Each of a motor's two carbon brushes must be carried, pressed on the commutator and fed with current. One part should do all of it, since there is no room in the price for a separate lead.

Set the origin on the shaft's axis, at the brush's mid-height. The terminal's flat face is at x = 11.0 and is 5.2 mm wide, with two 1 mm rivets at y = ±1.05. The brush lies along +y on a commutator of radius 3. New, its shoulders are at y = 6.5; behind them is a shank 2.5 wide, 2 high and 1.5 long. Stay inside radius 11.9 and within 2.7 mm either side of mid-height.

Press with at least 0.5 N when new and 0.1 N after 2.3 mm of wear. Current is 4 A, or 25 A at stall. 4,000,000 a year.

A low spring rate matters most, because the force must last through 2.3 mm of wear. That calls for a long, thin leaf in a metal that both springs and conducts: phosphor bronze, 0.14 x 4.4 mm, blanked and bent.

The root lies flat on the terminal with two 1.04 mm holes for its rivets. The leaf then turns and slants at 20° to a knee, and runs square across behind the brush. This uses nearly the full 11 mm between terminal and shaft. The rate is about 0.17 N/mm. Bent 3.2 mm further than it sits, it gives 0.55 N when new and about 0.15 N when worn. Stress at the root is 0.55 x 10.9 / 0.0144 = 415 MPa, within reach of hard strip.

A window 2.15 high lets the shank through, so the shoulders bear on the leaf. Two lips, 2.34 apart, bite the 2.5 shank and hold it without solder.

CAD program (CadQuery, mm):

```python
"""Brush arm. A leaf spring about the shaft's axis: its root lies on the terminal at +x, and it carries the brush at +y.

Drawn as it sits on a new brush. It is made with its root bent 14 degrees further and its knee 7, which puts the brush 3.2 further in.
"""

import math
import cadquery as cq

TERMINAL_R = 11.25
TERMINAL_T = 0.5
RIVET_D = 1
RIVET_SPACING = 2.1
RIVET_PLAY = 0.04
ARM_T, ARM_W, ARM_R = 0.14, 4.4, 0.6
ARM_ROOT, ARM_KNEE, ARM_SLANT, ARM_TIP = 2.2, 4.2, 20, 3
LIP_W, LIP_H, LIP_R, LIP_GRIP = 1.4, 1.1, 0.4, 0.16  # the lips bed into the brush's shank
BRUSH_W = 2.5
BRUSH_BACK = 6.5
SHANK_H = 2
SHANK_PLAY = 0.15
LIP_ROOT = (BRUSH_W - LIP_GRIP) / 2 + ARM_T + LIP_R
ARM_ROOT_X = TERMINAL_R - TERMINAL_T / 2 - ARM_T
ARM_KNEE_X = ARM_ROOT_X - (BRUSH_BACK - ARM_KNEE) / math.tan(math.radians(ARM_SLANT))


def rounded_strip(corners, width):
    """A strip centred on z = 0, its outline from corners (x, y, corner radius)."""
    strip = (
        cq.Workplane("XY", origin=(0, 0, -width / 2))
        .polyline([c[:2] for c in corners])
        .close()
        .extrude(width)
    )
    for x, y, radius in corners:
        if radius:
            strip = strip.edges("|Z").edges(cq.selectors.NearestToPointSelector((x, y, 0))).fillet(radius)
    return strip


root, back, knee = ARM_ROOT_X, BRUSH_BACK, ARM_KNEE_X
past_root, past_knee = (ARM_T * math.tan(math.radians(angle / 2)) for angle in (90 - ARM_SLANT, ARM_SLANT))
grip, join = (BRUSH_W - LIP_GRIP) / 2, LIP_ROOT + 2 * ARM_T

arm = rounded_strip([
    (-ARM_TIP, back, 0), (knee, back, ARM_R), (root, ARM_KNEE, ARM_R),
    (root, -ARM_ROOT, 0), (root + ARM_T, -ARM_ROOT, 0), (root + ARM_T, ARM_KNEE + past_root, ARM_R + ARM_T),
    (knee + past_knee, back + ARM_T, ARM_R + ARM_T), (-ARM_TIP, back + ARM_T, 0)], ARM_W)

rivet_holes = (
    cq.Workplane("YZ", origin=(root, 0, 0))
    .rarray(RIVET_SPACING, 1, 2, 1)
    .circle((RIVET_D + RIVET_PLAY) / 2)
    .extrude(ARM_T)
)
arm = arm.cut(rivet_holes)

# The window for the brush's shank, and the two lips that grip it
window = (
    cq.Workplane("XY")
    .box(2 * (LIP_ROOT + ARM_T), ARM_T, SHANK_H + SHANK_PLAY, centered=(True, False, True))
    .translate((0, back, 0))
)
lip = rounded_strip([
    (join, back, 0), (join, back + ARM_T, 0), (grip + ARM_T, back + ARM_T, LIP_R),
    (grip + ARM_T, back + LIP_H, 0), (grip, back + LIP_H, 0), (grip, back, LIP_R + ARM_T)], LIP_W)

result = arm.cut(window).union(lip).union(lip.mirror("YZ"))
```
